When a robot's tool is knocked, a spherical bearing in its mount tilts and rises, and this part guides that rise along a fixed stainless shaft of 13.96 mm. The bearing's ball is 14 mm wide and bored 17 mm; its centre is the datum. The part moves with the ball, slides up to 5.5 mm, and must not tilt or jam under a spring force of 45 N at rest and 95 N at full lift. An all-metal inductive sensor, 4 mm across and with a range of 1 mm, looks in from the side at 13.5 mm above the datum with its tip 11.4 mm from the axis, and has to notice a rise of half a millimetre. Above lies a pocket 24 mm across, with its roof at 18.5 mm. It works dry, 120 a year.

The part slides dry on stainless steel, so it is turned from phosphor bronze, which doesn't seize on it.

The bore is turned to 14.00, a play of 0.04 on the shaft. The press fit closes it by about 0.015 inside the ball, which leaves 0.025 there, and it still slides freely. The guided length is 20, or 1.4 diameters, so an off-centre push doesn't cock it. A sleeve of 17.02 is pressed into the ball and leaves a 1.5 mm wall.

Above the ball the part widens to a head 22 across and 6 thick. Its shoulder rests on the ball and passes the lift on, and its rim is the sensor's target, 0.4 from the tip. The top lies at 13 above the datum, half a millimetre below the sensor's middle, so the sensor looks at an edge and a small rise covers more of its face. That outer edge is left without a chamfer to keep the signal sharp. At full travel the head just reaches the pocket's roof.

CAD program (FreeCAD, mm):

```python
"""Slide bush. Pressed into the ball, it slides on the guide shaft and does not tilt. The ball's centre, the brief's datum, is at z = -28; z points up."""

import FreeCAD as App
import Part
from FreeCAD import Vector

LEAD_IN = 0.5
RING_FIT = 0.02
BALL_BORE = 17
BALL_Z = -28
BALL_W = 14
GUIDE_D = 14
SLIDE_HEAD_D = 22
SLIDE_TOP = -15


def turned(profile):
    """A round body about the z axis, from (radius, height) corners."""
    points = [Vector(r, 0, z) for r, z in profile]
    section = Part.Face(Part.makePolygon(points + points[:1]))
    return section.revolve(Vector(0, 0, 0), Vector(0, 0, 1), 360)


GUIDE_END = BALL_Z - BALL_W / 2
SLIDE_NECK, SLIDE_R = BALL_Z + BALL_W / 2, (BALL_BORE + RING_FIT) / 2
SLIDE_BUSH = [(GUIDE_D / 2, GUIDE_END), (SLIDE_R - LEAD_IN, GUIDE_END), (SLIDE_R, GUIDE_END + LEAD_IN), (SLIDE_R, SLIDE_NECK), (SLIDE_HEAD_D / 2, SLIDE_NECK), (SLIDE_HEAD_D / 2, SLIDE_TOP),
              (GUIDE_D / 2 + LEAD_IN, SLIDE_TOP), (GUIDE_D / 2, SLIDE_TOP - LEAD_IN)]

result = turned(SLIDE_BUSH)
Part.show(result)
```
